Control panel of a soldering station, clamped between case and bezel. Positions in mm from its middle.

- Case end: 96 × 133, corner radii 9 (top) and 4 (bottom), side grooves 2.8 deep at y +32 with 20° flanks. M3 screws at (±43.8, +60.2) and (±43.8, −61.8).
- GX16 sockets, 16 across and 15 over flats: (±12.8, −46.8).
- Snap-in rockers, cut-out 13 × 19.2, gripping 1.2 including coat: (±30.4, −46).
- 6 mm shafts with 17.5 mm knobs: airflow (−23, −10.5), iron (18, −10.5).
- Buttons, 12.2 across with 14.6 flanges behind: (−19.5, 32.5), (−19.5, 12).
- 5 mm lamp: (2.5, 12). Trimmer access: (−8, 13.5), (−8, 3).
- Display digits, 26 × 10 overall: (10.5, 30).
- Durable scales: airflow 1 to 8 over 294°; iron 200 to 480 °C, one degree per °C, 339 at top, also in °F.
- Posts and an earth stud are welded behind.
- 50,000 yearly.

Posts have to be welded on and the rockers grip 1.2 mm, so the panel is 1 mm DC01 steel, which leaves 0.2 mm for paint. A progressive die pierces and blanks it at this volume.

The outline is 0.2 mm inside the case's edge all round. Socket holes are 16.2 mm with flats 15.2 mm apart, which stop the sockets turning as a plug's ring is tightened. Button holes are 13 mm: 0.4 mm clear of each cap, yet smaller than its flange. Shafts get 7 mm holes, the lamp 5.4 and the trimmers 4. The display opening is 32 × 15.5 mm.

The scales' rings and ticks are coined about 0.25 mm deep just outside the knobs, with tapered flanks so the punch releases. Ink in the grooves lies below the rubbed surface. The narrowest web, 1.5 mm at the top screw holes, is still wider than the sheet is thick.

The part in FreeCAD (millimetres):

```python
"""Front panel."""

import FreeCAD as App
import Part
from FreeCAD import Vector
from math import cos, radians, tan

WIDTH, HEIGHT = 100, 137
TOP_R, BOTTOM_R = 11, 6
GROOVE_Y, GROOVE_APEX, GROOVE_FLANK, GROOVE_R, GROOVE_BLEND = 32, 4.5, 20, 27, 10
CORNERS = [(x, y) for x in (-43.8, 43.8) for y in (60.2, -61.8)]
M3_CLEAR = 3.6
SHEET, PANEL_INSET, CUT_R = 1, 2.2, 0.5
WINDOW_AT, WINDOW = (10.5, 30), (32, 15.5)
BUTTONS, BUTTON_HOLE = [(-19.5, 32.5), (-19.5, 12)], 13
TRIMMERS, TRIMMER_HOLE = [(-8, 13.5), (-8, 3)], 4
LAMP_AT, LAMP_HOLE = (2.5, 12), 5.4
KNOBS = [(-23, -10.5), (18, -10.5)]
SHAFT_HOLE = 7
SOCKETS = [(-12.8, -46.8), (12.8, -46.8)]
SOCKET_HOLE, SOCKET_FLATS = 16.2, 15.2  # GX16 panel hole
ROCKERS, ROCKER_CUT = [(-30.4, -46), (30.4, -46)], (13, 19.2)  # KCD1 cut-out
ENGRAVED, TICK_W, RING_W, TICK_TAPER = 0.25, 0.7, 0.5, 30  # the dials' coined grooves; they are inked when the lettering is printed
SCALES = [  # centre and radius of the ring; angle from the top and length of each tick. The iron's dial has a degree for each kelvin.
    (KNOBS[0], 10.1, [(21 * k, 2 if k % 2 else 1) for k in range(-7, 8)]),
    (KNOBS[1], 9.4, [(celsius - 339, 1.2 if celsius % 50 == 25 else 2.3) for celsius in (*range(200, 451, 25), 480)]),
    (KNOBS[1], 10.6, [((fahrenheit - 32) / 1.8 - 339, 0.8) for fahrenheit in (392, 500, 600, 700, 800, 896)])]

X, Y, Z = Vector(1, 0, 0), Vector(0, 1, 0), Vector(0, 0, 1)


def outline(inset):
    """Corners (x, y, radius) of the housing's section, so far inside the bezel's edge."""
    x, y, a = WIDTH / 2 - inset, HEIGHT / 2 - inset, radians(GROOVE_FLANK)
    deep = GROOVE_APEX + inset / cos(a) - inset
    half = deep / tan(a)
    right = [(x, -y, BOTTOM_R - inset), (x, GROOVE_Y - half, GROOVE_BLEND - inset), (x - deep, GROOVE_Y, GROOVE_R + inset),
             (x, GROOVE_Y + half, GROOVE_BLEND - inset), (x, y, TOP_R - inset)]
    return right + [(-x, y, r) for x, y, r in reversed(right)]


def rounded(corners, height):
    points = [Vector(x, y, 0) for x, y, r in corners]
    body = Part.Face(Part.makePolygon(points + points[:1])).extrude(Vector(0, 0, height))
    for x, y, r in corners:
        middle = Vector(x, y, height / 2)
        edge = min(body.Edges, key=lambda e: e.CenterOfMass.distanceToPoint(middle))
        body = body.makeFillet(r, [edge])
    return body


def centred_box(at, size):
    return Part.makeBox(size[0], size[1], SHEET, Vector(at[0] - size[0] / 2, at[1] - size[1] / 2, 0))


def control_holes():
    return [(BUTTONS, BUTTON_HOLE), (TRIMMERS, TRIMMER_HOLE), ([LAMP_AT], LAMP_HOLE), (KNOBS, SHAFT_HOLE)]


def floor_width(width, depth):
    return width - 2 * depth * tan(radians(TICK_TAPER))


def groove_section(r, across, width, depth):
    """Section of a groove at the top of a dial centred on the origin."""
    top, bottom = across * (width / 2), across * (floor_width(width, depth) / 2)
    at, floor = Vector(0, r, SHEET), Vector(0, r, SHEET - depth)
    return Part.Face(Part.makePolygon([at - top, at + top, floor + bottom, floor - bottom, at - top]))


def tick(r, length):
    """Round-ended groove at the top of a dial centred on the origin."""
    bar = groove_section(r, X, TICK_W, ENGRAVED).extrude(Vector(0, length, 0))
    end = Part.makeCone(floor_width(TICK_W, ENGRAVED) / 2, TICK_W / 2, ENGRAVED, Vector(0, 0, SHEET - ENGRAVED), Z, 180)
    outer = end.translated(Vector(0, r + length, 0))
    inner = end.rotated(Vector(0, 0, 0), Z, 180).translated(Vector(0, r, 0))
    return bar.fuse([outer, inner]).removeSplitter()


def dials():
    """The grooves of the scales, which the coining punch sinks into the front panel."""
    grooves = []
    for centre, r, ticks in SCALES:
        first, last = ticks[0][0], ticks[-1][0]
        at = Vector(centre[0], centre[1], 0)
        # the ring ends inside its first and last ticks
        ring = groove_section(r, Y, RING_W, ENGRAVED - 0.02).revolve(Vector(0, 0, 0), Z, last - first)
        grooves.append(ring.rotated(Vector(0, 0, 0), Z, -last).translated(at))
        for angle, length in ticks:
            grooves.append(tick(r, length).rotated(Vector(0, 0, 0), Z, -angle).translated(at))
    return grooves[0].fuse(grooves[1:])


panel = rounded(outline(PANEL_INSET), SHEET)
for x, y in SOCKETS:
    socket_hole = Part.makeCylinder(SOCKET_HOLE / 2, SHEET, Vector(x, y, 0))
    panel = panel.cut(socket_hole.common(centred_box((x, y), (SOCKET_FLATS, 2 * SOCKET_HOLE))))
for places, size in (([WINDOW_AT], WINDOW), (ROCKERS, ROCKER_CUT)):
    for x, y in places:
        corners = [(x + i * size[0] / 2, y + j * size[1] / 2, CUT_R) for i, j in ((-1, -1), (1, -1), (1, 1), (-1, 1))]
        panel = panel.cut(rounded(corners, SHEET))
for places, d in (*control_holes(), (CORNERS, M3_CLEAR)):
    for x, y in places:
        panel = panel.cut(Part.makeCylinder(d / 2, SHEET, Vector(x, y, 0)))

result = panel.cut(dials()).removeSplitter()
Part.show(result)
```
